We need the face plate of a bench rig in which a hand-held crank turns on a driven shaft. The plate stands on its lower edge. Datum: the point midway between the rig's two posts, 76 mm above the bench; x runs right, y up.

- Bearing housing, behind, at (89, 0): spigot 26 mm, 4 mm long; four M3 threads, 6 mm deep, at 45 degrees on a 36 mm circle.
- Nine 11 mm spacers, behind, with M5 threads: x ±50 and ±150 at y ±68, and (−150, 0). Those at (150, 68) and (50, −68) have 8 mm spigots, 2 mm long, which align a second bearing. These and the housing's spigot are turned 0.03 mm under size, for H7 holes.
- Two post blocks, behind, 48 wide and 152 high, at x ±184: M5 screws at y 0 and ±62.
- A 31 mm square hub turns on the shaft, 3 mm in front.

The housing brings 310 N across the shaft and up to 105 N along it, to the rear: 45 N from the hand and 60 N from the spring that preloads the bearings. Dry room; two plates a year.

The plate has to hold one bearing true to another and leave a turning hub free in front. I mill it from 6061-T6: at two a year a program and a vice are enough, and one clamping can bore the 26 mm seat and both 8 mm spigot holes, so their spacing doesn't depend on a second set-up.

It measures 416 × 152 mm, which backs both post blocks to their outer edges and puts the shaft 76 mm above the bench. Corners are R5.

Thickness follows from the screws. An M5 countersink is 2.95 mm deep, so a 3 mm plate would end in a knife edge; 5 mm leaves 2 mm below it. The four M3 screws must be countersunk, since a 3 mm cap head would rub on the hub. The M5 holes are countersunk too. The 26 mm bore has a 0.5 mm chamfer at the back to start the spigot. One more M5 hole, at (150, 0), stays empty.

The model, in CadQuery:

```python
"""Front plate."""

import math
import cadquery as cq

CLEAR = {3: 3.4, 4: 4.5, 5: 5.5}
SINK = {3: 6.9, 4: 9.6, 5: 11.4}  # countersinks for ISO 10642
LEAD_IN = 0.5  # chamfer of the 26 mm bore
PLATE_H, PLATE_T, PLATE_R = 152, 5, 5
FRONT_L = 416
SPACER_PITCH, SPACER_ROWS = 100, 136
SPACER_END = 1.5 * SPACER_PITCH
SPACERS = [(i * SPACER_PITCH - SPACER_END, s * SPACER_ROWS / 2) for s in (1, -1) for i in range(4)] + [(-SPACER_END, 0)]
LOCATORS = [(SPACER_END, SPACER_ROWS / 2), (SPACER_END - SPACER_PITCH, -SPACER_ROWS / 2)]  # either side of the output shaft
LOCATOR_D = 8
SPARE_HOLE = (SPACER_END, 0)
BLOCK_W = 48
BLOCK_HOLES = (-62, 0, 62)
POST_X = (FRONT_L - BLOCK_W) / 2
OUT_X = 89  # the crank's axis
HOUSING_PCD = 36
SPIGOT_D = 26


def ring_of(pcd, count, start):
    return [(pcd / 2 * math.cos(a), pcd / 2 * math.sin(a)) for a in (math.radians(start + 360 * i / count) for i in range(count))]


HOUSING_HOLES = ring_of(HOUSING_PCD, 4, 45)
BLOCK_SCREWS = [(s * POST_X, z) for s in (-1, 1) for z in BLOCK_HOLES]

plate = (
    cq.Workplane("XY")
    .rect(FRONT_L, PLATE_H)
    .extrude(-PLATE_T)
    .edges("|Z")
    .fillet(PLATE_R)
    .pushPoints([*SPACERS, SPARE_HOLE, *BLOCK_SCREWS])
    .cskHole(CLEAR[5], SINK[5], 90)
    .pushPoints(LOCATORS)
    .hole(LOCATOR_D)
)

# seat and screws of the bearing housing
plate = (
    plate.center(OUT_X, 0)
    .hole(SPIGOT_D)
    .faces("<Z")
    .edges(cq.selectors.RadiusNthSelector(-1))
    .chamfer(LEAD_IN)
    .pushPoints(HOUSING_HOLES)
    .cskHole(CLEAR[3], SINK[3], 90)
)

result = plate
```
